Two 12 mm h6 guide shafts on a climbing robot's frame are held at both ends, and a carriage runs between these ends. Design the holder for one shaft end.

Datum: the frame's face, under the shaft's axis; x across the shaft.
- The shaft's axis is 15 mm above the face. The shaft must not creep or turn, and must come out for service.
- The frame has M5 threads at x = ±18 mm and 4 mm dowels, 5 mm proud, at x = ±7.5 mm.
- The load is about 1,100 N, toward or away from the frame, when a foot is pulled before it lets go.
- Along the shaft, a bush housing stops 9 mm from the threads' line.
- A plate sweeps past 29 mm above the face, and a bracket 26 mm to the side.
- Spray and condensation. Eight a year.

Alignment matters more than strength in this part: with both shafts held at their ends, any error binds the carriage. I mill the support from 6061-T6 and ream the 12 mm bore. Two dowels fix its place on the frame, so the screws only clamp.

It is 14 mm thick, which leaves 2 mm to the bush housing at the end of travel. The foot is 45 mm wide and 6 mm high, and clears the passing bracket by 3.5 mm. The boss is 22 mm wide and 25 mm high, 4 mm under the sweeping plate.

An M4 set screw in the boss's side, through a 5 mm wall, holds the shaft; loosen it and the shaft slides out endways. At 1,100 N each M5 screw sees about 550 N, which is little. Fillets of 2.5 mm ease the corner between foot and boss.

The model, in CadQuery:

```python
"""Shaft support."""

import cadquery as cq

CLEAR = {3: 3.4, 4: 4.5, 5: 5.5, 6: 6.6, 22: 22.3}  # clearance holes, ISO 273 for M3 to M6; this part uses only the one for M5
LEAD_IN = 0.3
INNER_TOP = 130
DOWEL_D = 4
SLIDE_DOWEL_DEPTH = 5
GUIDE_H = 145
GUIDE_D = 12
SUPPORT_W = 45
SUPPORT_T = 14
SUPPORT_FOOT = 6
SUPPORT_BOSS = 22
SUPPORT_H = 25
SUPPORT_SCREW_X, SUPPORT_DOWEL_X = 18, 7.5


def support_body():
    """The foot and the boss, without holes."""
    foot = cq.Workplane("XY").box(SUPPORT_W, SUPPORT_T, SUPPORT_FOOT, centered=(True, True, False))
    boss = cq.Workplane("XY").box(SUPPORT_BOSS, SUPPORT_T, SUPPORT_H, centered=(True, True, False))
    inner_corners = cq.selectors.BoxSelector(
        (-SUPPORT_BOSS / 2 - 1, -1, SUPPORT_FOOT - 1),
        (SUPPORT_BOSS / 2 + 1, 1, SUPPORT_FOOT + 1),
    )
    return (
        foot.union(boss)
        .faces(">Z").edges("|Y").chamfer(3)
        .edges("|Y").edges(inner_corners).fillet(2.5)
    )


def make_shaft_support():
    shaft_z = GUIDE_H - INNER_TOP
    support = (
        support_body()
        .faces("<Y").workplane(origin=(0, 0, shaft_z))
        .hole(GUIDE_D)
        .faces("<Y or >Y").edges("%CIRCLE").edges(cq.selectors.RadiusNthSelector(-1))
        .chamfer(LEAD_IN)
    )
    support = (
        support.faces("<Z").workplane(origin=(0, 0, 0))
        .pushPoints([(-SUPPORT_SCREW_X, 0), (SUPPORT_SCREW_X, 0)])
        .hole(CLEAR[5])
    )
    set_screw = cq.Workplane("YZ", origin=(0, 0, shaft_z)).circle(4 / 2).extrude(SUPPORT_BOSS / 2)
    support = support.cut(set_screw)
    return (
        support.faces("<Z").workplane(origin=(0, 0, 0))
        .pushPoints([(-SUPPORT_DOWEL_X, 0), (SUPPORT_DOWEL_X, 0)])
        .hole(DOWEL_D, SLIDE_DOWEL_DEPTH + 1)
        .faces("<Z").edges("%CIRCLE").edges(cq.selectors.RadiusNthSelector(0))
        .chamfer(LEAD_IN)
    )


result = make_shaft_support()
```
